Where a servo's flat lead leaves the case, this piece keeps out splashes and guards the wires against the wall's edge. Taking the lead's axis at the wall's outer face as datum, the wall is 1.2 mm thick and has an open-topped notch from 1.5 below to 2.6 above, 5.8 wide at the top and narrowing by 4° a side; an aluminium shell closes the notch at 2.6, and a gasket crosses it from 2.1 upward, behind the outermost 0.4 of the wall. Inside the wall is a bay 8 wide, with its floor 2.2 below the axis and the circuit board's edge 1.4 behind the wall; across this bay the gasket's groove has no inner wall of its own. The lead is three bonded 1.3 mm wires side by side at 1.3 pitch, it is bent freely in use, and 50,000 servos are built a year.

Everything round the notch has to be pressed on at once, so the piece is rubber and larger than its hole. Nitrile is moulded round a blade that leaves the lead's opening.

The waist has the notch's own 4° wedge and is about 0.2 larger a side and below, so pushing it down tightens both flanks. It stops at 2.1 to let the gasket run over it. A ridge 0.4 thick continues the wall's rim and stands 0.3 above the shell's face, to be squeezed when the case closes.

Flanges 7.6 wide and 0.9 thick lie on both sides of the wall and keep the grommet from being pulled through. The wire holes are 1.1, which grips each 1.3 wire by 0.1 all round. Outside, a tapered sleeve 3 long spreads the bend of the lead.

The model, in CadQuery:

```python
"""Grommet. Origin on the lead's axis, in the outer face of the case."""

import math

import cadquery as cq

SHELL_Z = 6
WALL = 1.2  # mouldings
ROOT_R = 0.35  # upright outside corners of the flanges
FIT = 0.05  # play of a small moulded seat
RIM = 0.4
REBATE = 0.5
TAB_DRAFT = 2
LEAD_D = 1.3
LEAD_Z = 3.4
LEAD_WEB = 0.4
LEAD_GRIP = 0.1
NOTCH_W, NOTCH_Z, SQUEEZE, RIDGE_SQUEEZE = 5.8, 1.9, 0.2, 0.3
NOTCH_DRAFT = 4  # the mould's halves shut on each other at the notch's edges; the grommet's waist has the same wedge
FLANGE_W, FLANGE_T, FLANGE_LAP, SLEEVE_H, SLEEVE_L, SLEEVE_R = 7.6, 0.9, 0.6, 3.2, 3, 0.8


def flange(y, bottom, top):
    """Upright plate with round corners, centred on y."""
    return (
        cq.Workplane("XY", origin=(0, y, bottom))
        .rect(FLANGE_W, FLANGE_T)
        .extrude(top - bottom)
        .edges("|Z")
        .fillet(ROOT_R)
    )


def ribbon(length):
    """The three bonded wires of the lead, along y to both sides of the origin."""
    wires = (
        cq.Workplane("XZ")
        .rarray(LEAD_D, 1, 3, 1)
        .circle(LEAD_D / 2 - LEAD_GRIP)
        .extrude(length, both=True)
    )
    web = cq.Workplane("XZ").rect(2 * LEAD_D, LEAD_WEB).extrude(length, both=True)
    return wires.union(web)


wall, waist = WALL + FIT, NOTCH_W + 2 * SQUEEZE
under, seat, rim = NOTCH_Z - LEAD_Z, SHELL_Z - REBATE - LEAD_Z, SHELL_Z - LEAD_Z + RIDGE_SQUEEZE

# The waist fills the notch; the gasket runs over it, and a ridge carries the cover's rim across
foot = under - SQUEEZE
foot_w = waist - 2 * (seat - foot) * math.tan(math.radians(NOTCH_DRAFT))
body = (
    cq.Workplane("XZ")
    .polyline([(-foot_w / 2, foot), (foot_w / 2, foot), (waist / 2, seat), (-waist / 2, seat)])
    .close()
    .extrude(wall)
)
ridge = cq.Workplane("XY", origin=(0, -RIM / 2, seat)).rect(waist, RIM).extrude(rim - seat)

# Flanges and sleeve; the inner flange carries the groove's inner wall across
inner_flange = flange(-wall - FLANGE_T / 2, under - FLANGE_LAP, SHELL_Z - LEAD_Z)
outer_flange = flange(FLANGE_T / 2, under - FLANGE_LAP, rim)
sleeve = (
    cq.Workplane("ZX", origin=(0, FLANGE_T, 0))
    .placeSketch(cq.Sketch().rect(SLEEVE_H, waist).vertices().fillet(SLEEVE_R))
    .extrude(SLEEVE_L, taper=TAB_DRAFT)
)

result = (
    body.union(ridge)
    .union(inner_flange)
    .union(outer_flange)
    .union(sleeve)
    .cut(ribbon(FLANGE_T + SLEEVE_L))
)
```
